This straight casing section sits mid-yoke in each half of a split-core current transformer, and carries a screw that clamps the busbar. Measure x from its middle, z from the yoke's outer face towards the bar, y from the front face.

- Yoke 25 mm wide, 32 mm deep, filled with epoxy from the back.
- Neighbours butt at x = ±15.6; inside rebates 1.5 mm deep leave 1.05 mm of side wall, 1.0 mm of front.
- Two rim staples a seam: 10 x 3 x 2.2 mm, prongs 1.6 x 1 x 7 mm, 4.1 mm either side of x = ±15.
- Coil inside, in the upper half only: z = 3 to 22, from 2.55 mm behind the front.
- Clamp screw M5 x 35, head 8 mm, along z at x = 0, 5.5 mm before the front; nut 8 x 4 mm. Its pad is 9.5 mm long, 4 mm of it beyond the tip.
- An opposed screw faces it; outer faces are 100 mm apart. Bars: up to 10 mm thick.
- Reaction: 460 N if overtightened.
- Room before the front: 18 mm.
- V-0. Make 40,000 a year.

The core and coil fill the upper yoke, so the clamp screw has to run outside it; the lower half takes the same part. The tray therefore carries a nut bracket on its front, moulded in one piece in PC-ABS V0.

The bracket's block lies from z = 12.7 to 22. With the screw run in, its head stops on the block and the pad reaches 12.7 + 35 + 4 = 51.7 mm, past the middle of the 100 mm. Run out, two pads leave 100 - 2 x (22 + 9.5) = 37 mm.

An 8.1 x 4.1 mm slot stops the nut turning. The 5.4 mm screw hole opens forward through a 4.5 mm slit, too narrow for the screw to escape.

Two gussets, 9.2 mm apart, let the head pass and brace the block. At the front face they alone would see 460 x 5.5 / (2 x 2.1 x 20² / 6) = 9 MPa.

Side walls of 2.2 mm leave about 0.6 mm beside the coil. Both ends have 1.4 mm lips for the rebates. Shallow grooves run round the tray every 10 mm.

The part in build123d (millimetres):

```python
"""Long span. x = 0 is a seam, at the brief's x = -15; z = 0 is mid-yoke, at the brief's z = 12.5.

bracket() is drawn about its own middle, with z = 0 at the yoke's outer face, and then moved into place.
"""

import math
from functools import cache
from build123d import *

LIMB, DEPTH = 25, 32
WALL, FLOOR, DRAFT = 2.2, 2.1, 0.5
EDGE_R = 1
LONG_SPAN = 30
GROOVE_PITCH, GROOVE_W, GROOVE_DEEP = 10, 1.2, 0.5
KEY_L, KEY_H, PLAY = 10, 3, 0.1
PRONG_X, PRONG_W, PRONG_T, PRONG_L = 4.1, 1.6, 1, 7
LIP_L = 1.4
BUTT = GROOVE_W / 2  # trays meet at the edge of a groove
LEAN = math.tan(math.radians(DRAFT))
BRACKET_W, BRACKET_OUT, BRACKET_DRAFT, BRACKET_R, BLOCK_FROM, BLOCK_TO = 13.6, 9.5, 6, 1.5, 12.7, 22
GUSSET_FROM, GUSSET_FOOT, GUSSET_GAP = 1.8, 1.5, 9.2
NUT_AT, NUT_AF, NUT_H = 16.2, 8, 4  # DIN 934 M5
KEYHOLE_MOUTH = 4.5
KEYHOLE = 5.4
CLAMP_Y = -5.5
FROM_START = (Align.CENTER, Align.MIN)
UPWARD = (Align.CENTER, Align.CENTER, Align.MIN)


def limb_section(inset, front):
    """Across a limb, with its draft: inset from both walls, from y = front to the rim."""
    half = LIMB / 2 - inset
    narrow = half - LEAN * (DEPTH - front)
    with BuildSketch() as section:
        Polygon((front, -narrow), (DEPTH, -half), (DEPTH, half), (front, narrow), align=None)
        fillet(section.vertices().group_by(Axis.X)[0], EDGE_R)
    return section.sketch


@cache
def groove():
    """Cutter for the groove that runs round a limb at each seam and every 10 mm."""
    with BuildPart() as cutter:
        with BuildSketch(Plane.YZ):
            add(limb_section(-GROOVE_DEEP, -GROOVE_DEEP))
            add(limb_section(GROOVE_DEEP, GROOVE_DEEP), mode=Mode.SUBTRACT)
        extrude(amount=GROOVE_W, both=True)
        with BuildSketch(Plane.XZ.offset(GROOVE_DEEP)):
            Rectangle(GROOVE_W, 2 * LIMB)
        extrude(amount=-DEPTH - 2 * GROOVE_DEEP, taper=DRAFT, mode=Mode.INTERSECT)
    return cutter.part


@cache
def lip_end():
    """Cutter for a tray's end, with +x outward: it leaves the seam's groove, and past that a lip round the inside."""
    with BuildPart() as cutter:
        Box(2 * (BUTT + LIP_L), 3 * DEPTH, LIMB + WALL, align=(Align.MIN, Align.CENTER, Align.CENTER))
        for wall, floor, length in (GROOVE_DEEP, GROOVE_DEEP, BUTT), (WALL / 2, FLOOR / 2, BUTT + LIP_L):
            with BuildSketch(Plane.YZ):
                add(limb_section(wall, floor))
            extrude(amount=length, mode=Mode.SUBTRACT)
        add(groove())
    return cutter.part


KEY_PLACES = [Pos(0, DEPTH, -LIMB / 2), Pos(0, DEPTH, LIMB / 2) * Rot(0, 180, 0)]


@cache
def key_seats():
    """Cutter for the two keys of a seam: a notch in each rim, and grooves for the prongs."""
    with BuildPart() as seat:
        with BuildSketch(Plane.XZ):
            with Locations((0, WALL / 2)):
                Rectangle(KEY_L + 2 * PLAY, 2 * WALL)
        extrude(amount=KEY_H)
        with BuildSketch(Plane.XZ.offset(KEY_H)):
            with Locations((-PRONG_X, WALL), (PRONG_X, WALL)):
                Rectangle(PRONG_W + 3 * PLAY, 2 * (PRONG_T + PLAY))
        extrude(amount=PRONG_L + PLAY, taper=DRAFT)
    return [place * seat.part for place in KEY_PLACES]


def tray_seams(length, count):
    return [Rot(0, 180, 0), Pos(length, 0)][:count]


def straight_tray(length, end, seams):
    """A straight tray from x = 0, with a seam there and, if it has two, at its far end."""
    with BuildPart() as tray:
        with BuildSketch(Plane.YZ.offset(-BUTT - LIP_L)):
            add(limb_section(0, 0))
            add(limb_section(WALL, FLOOR), mode=Mode.SUBTRACT)
        extrude(amount=length + seams * (BUTT + LIP_L))
        for x in range(GROOVE_PITCH, math.ceil(length), GROOVE_PITCH):
            add(Pos(x, 0) * groove(), mode=Mode.SUBTRACT)
        with Locations(tray_seams(length, seams)):
            add([end, *key_seats()], mode=Mode.SUBTRACT)
    return tray.part


@cache
def bracket():
    """Holds a nut; the keyhole round the screw keeps both from coming out to the front."""
    with BuildPart() as block:
        with BuildSketch(Plane.XY):
            with Locations((0, GROOVE_DEEP)):
                Trapezoid(BRACKET_W, BRACKET_OUT + GROOVE_DEEP, 90 - BRACKET_DRAFT, rotation=180, align=FROM_START)
        extrude(amount=LIMB)
        with BuildSketch(Plane.YZ) as side:
            root, foot, toe = (0, BLOCK_TO), (-GUSSET_FOOT, GUSSET_FROM + PLAY), BLOCK_TO + BRACKET_R + PLAY
            Polygon((GROOVE_DEEP, toe), (0, toe), root, (-BRACKET_OUT, BLOCK_TO - 2 * PLAY), (-BRACKET_OUT, BLOCK_FROM),
                    foot, (GROOVE_DEEP, GUSSET_FROM), align=None)
            fillet([side.vertices().sort_by_distance(spot)[0] for spot in (root, foot)], BRACKET_R)
        extrude(amount=BRACKET_W, both=True, mode=Mode.INTERSECT)
        with BuildSketch(Plane.XZ.offset(-GROOVE_DEEP)):
            Rectangle(GUSSET_GAP, BLOCK_FROM, align=FROM_START)
        extrude(amount=2 * BRACKET_OUT, taper=-DRAFT, mode=Mode.SUBTRACT)
        with BuildSketch(Plane.XZ):
            with Locations((0, NUT_AT + NUT_H / 2)):
                Rectangle(NUT_AF + PLAY, NUT_H + PLAY)
        extrude(amount=2 * BRACKET_OUT, taper=-DRAFT, mode=Mode.SUBTRACT)
        with BuildSketch(Plane.XZ.offset(-CLAMP_Y)):
            Rectangle(KEYHOLE_MOUTH, LIMB, align=FROM_START)
        extrude(amount=BRACKET_OUT, taper=-DRAFT, mode=Mode.SUBTRACT)
        with Locations((0, CLAMP_Y)):
            Cylinder(KEYHOLE / 2, LIMB, align=UPWARD, mode=Mode.SUBTRACT)
    return block.part


length = LONG_SPAN
end = lip_end()

with BuildPart() as part:
    add(straight_tray(length, end, seams=2))
    with Locations((length / 2, 0, -LIMB / 2)):
        add(bracket())

result = part.part
```
